A robot's arm is a square aluminium tube, 60 x 60 mm with 4 mm walls, that lies on a flat slide plate and is located there by pins. At two places, 118 mm ahead of and behind the plate's middle, it must be held down firmly; load at the far tip tries to lift it at the rear one with up to 0.6 kN. The plate has M6 threads at each place, 40 mm either side of the tube's centre line. At the rear place an M5 screw must also find support: it lies along the tube, 70 mm above the plate on the centre line, and draws back a small motor against 70 N of belt tension. The same piece should serve both places, which makes 600 a year.

The pins locate the tube, so this piece mainly has to press. I make it a bridge over the tube, milled from aluminium flat bar 24 mm long and 100 mm wide, and anodised.

The channel is 61 mm wide, which leaves 0.5 mm a side, and its roof lies on the tube at 60 mm. The legs end 1 mm above the plate. If they touched it, the screws would clamp the legs and the tube could stay loose; with the gap, all their force goes into the tube. Two long M6 screws run down through the legs, with their heads sunk 6.5 mm.

The roof is 16 mm thick, up to 76 mm. This gives it stiffness between the screws and room for the 5.5 mm hole of the tensioning screw at 70 mm, with 7 mm of metal below it. The front saddle has the same hole and doesn't use it; one part number is simpler than two.

CAD program (FreeCAD, mm):

```python
"""Tube saddle. Its legs stop short of the slide plate, so that the screws draw it onto the tube."""

import FreeCAD as App
import Part
from FreeCAD import Vector


def both(a, about=0):
    return (about - a, about + a)


CLEAR = {3: 3.4, 4: 4.5, 5: 5.5, 6: 6.6, 8: 9, 10: 11}
SINK = {4: 8, 5: 10, 6: 11, 8: 15, 10: 18}
TUBE = 60
TUBE_PLAY = 0.5
SADDLE_L = 24
SADDLE_W = 100
SADDLE_H = 76
SADDLE_Y = 40
SADDLE_GAP = 1
TURN_JACK_Z = 70


def block(x, y, z):
    return Part.makeBox(x[1] - x[0], y[1] - y[0], z[1] - z[0], Vector(x[0], y[0], z[0]))


def counterbored(d, at, thickness, sink=None):
    down = Vector(0, 0, -1)
    hole = Part.makeCylinder(CLEAR[d] / 2, thickness, at, down)
    return hole.fuse(Part.makeCylinder(SINK[d] / 2, sink or d + 0.5, at, down))


saddle = block(both(SADDLE_L / 2), both(SADDLE_W / 2), (SADDLE_GAP, SADDLE_H))
saddle = saddle.cut(block(both(SADDLE_L / 2), both(TUBE / 2 + TUBE_PLAY), (0, TUBE)))
for y in both(SADDLE_Y):
    saddle = saddle.cut(counterbored(6, Vector(0, y, SADDLE_H), SADDLE_H))
# for the screw that tensions the turn belt
saddle = saddle.cut(Part.makeCylinder(CLEAR[5] / 2, SADDLE_L, Vector(SADDLE_L / 2, 0, TURN_JACK_Z), Vector(-1, 0, 0)))

result = saddle.removeSplitter()
Part.show(result)
```
